After a servo stator is needle-wound, a lane 3 mm wide stays empty down the middle of each of its twelve slots. I want one piece per slot that closes the slot's mouth, separates the two phases beside it, and carries the links between coils.

Radii are from the motor's axis:
- The stack is 100 mm long. The slot's mouth is 3 mm wide and ends at radius 38.5. The tooth shoes slope outwards from there to 39.8, at 5 mm from the slot's middle, under a 0.25 mm liner.
- The lined slot ends at radius 54.1.
- Coil heads stand up to 9.8 mm out of the stack, and 15 mm is free.
- Links 1.5 mm thick cross above the heads at radii 42.7, 45.7, 48.7 and 51.7.

It is pushed in lengthways and set in resin, on a 220 V winding above 100 °C. Quantity: 240,000 a year.

A T-shaped strip with a foot and a blade does all three jobs, and at 240,000 a year it is moulded, in flame-resistant PA6 with glass.

The foot is 6 mm wide, so it laps each shoe by 1.5 mm and cannot fall through the mouth. Its underside follows the slope of the lined shoes. The blade is 1.6 mm thick in the 3 mm lane, which leaves 0.7 mm a side for stray turns. It reaches radius 53.7, just short of the liner.

At 124.4 mm long, the piece stands 12.2 mm out at each end and so parts the coil heads too. Notches 1.7 mm wide and 2.2 mm deep hold the links. Their floors lie 10.0 mm from the stack, just above the heads. Both ends have them, so the wedge goes in either end first. The mould parts in the middle of the blade.

CAD program (OpenSCAD, mm):

```openscad
// Slot wedge. Pushed into the needle's lane after winding, either end first. Its foot shuts the slot's mouth, its blade parts the two phases
// and their heads, and the notches in its end carry the links. X points away from the motor's axis, and Y along it.

$fn = 96;

DRAFT_IN = 2.5;
SHEET = 0.5;
SHEETS = 200;
STACK_L = SHEET * SHEETS;
TEETH = 12;
TOOTH_W = 11;
SHOE_BACK = 39.7;
SHOE_TIP = 38.5;
SLOT_OPENING = 3;
TOOTH_PITCH = 360 / TEETH;
LINER_T = 0.25;
COIL_FROM = 40.1;
WEDGE_T = 1.6;
WEDGE_TIP = 53.7;
WEDGE_FOOT_W = 6;
WEDGE_FOOT_BACK = 40.6;
WEDGE_OUT = 12.2;
LINK_RADII = [42.7, 45.7, 48.7, 51.7];
LINK_NOTCH_W = 1.7;
LINK_NOTCH_DEPTH = 2.2;
BOND = 0.03;

function lean(depth, angle) = depth * tan(angle);

// A point given along and across a tooth, seen from the middle line of the slot beside it.
function in_slot(along, across) =
    let (half = TOOTH_PITCH / 2)
    [along * cos(half) + across * sin(half), along * sin(half) - across * cos(half)];

SHOE_ROOT = in_slot(SHOE_BACK, TOOTH_W / 2);
SHOE_RUN = [SHOE_TIP, SLOT_OPENING / 2] - SHOE_ROOT;
SHOE_WAY = SHOE_RUN / norm(SHOE_RUN);

function on_lip(across) =
    SHOE_TIP + ((across - SLOT_OPENING / 2) * SHOE_WAY[0] - LINER_T - BOND) / SHOE_WAY[1];

half = WEDGE_FOOT_W / 2;
mouth = SLOT_OPENING / 2;
end = STACK_L / 2 + WEDGE_OUT;
side = [
    [on_lip(mouth), mouth],
    [on_lip(half), half],
    [WEDGE_FOOT_BACK - lean(half, DRAFT_IN), half]
];

module foot() {
    rotate([90, 0, 0])
        linear_extrude(height = 2 * end, center = true)
            polygon(concat(
                side,
                [[WEDGE_FOOT_BACK, 0]],
                [for (i = [2:-1:0]) [side[i][0], -side[i][1]]],
                [[on_lip(mouth) - lean(mouth, DRAFT_IN), 0]]
            ));
}

module link_notch() {
    hull()
        for (way = [1, -1])
            translate([0, way * (LINK_NOTCH_DEPTH - LINK_NOTCH_W / 2)])
                circle(d = LINK_NOTCH_W);
}

module blade() {
    linear_extrude(height = WEDGE_T, center = true)
        difference() {
            translate([COIL_FROM, -end])
                square([WEDGE_TIP - COIL_FROM, 2 * end]);
            for (r = LINK_RADII, way = [1, -1])
                translate([r, way * end])
                    link_notch();
        }
}

union() {
    foot();
    blade();
}
```
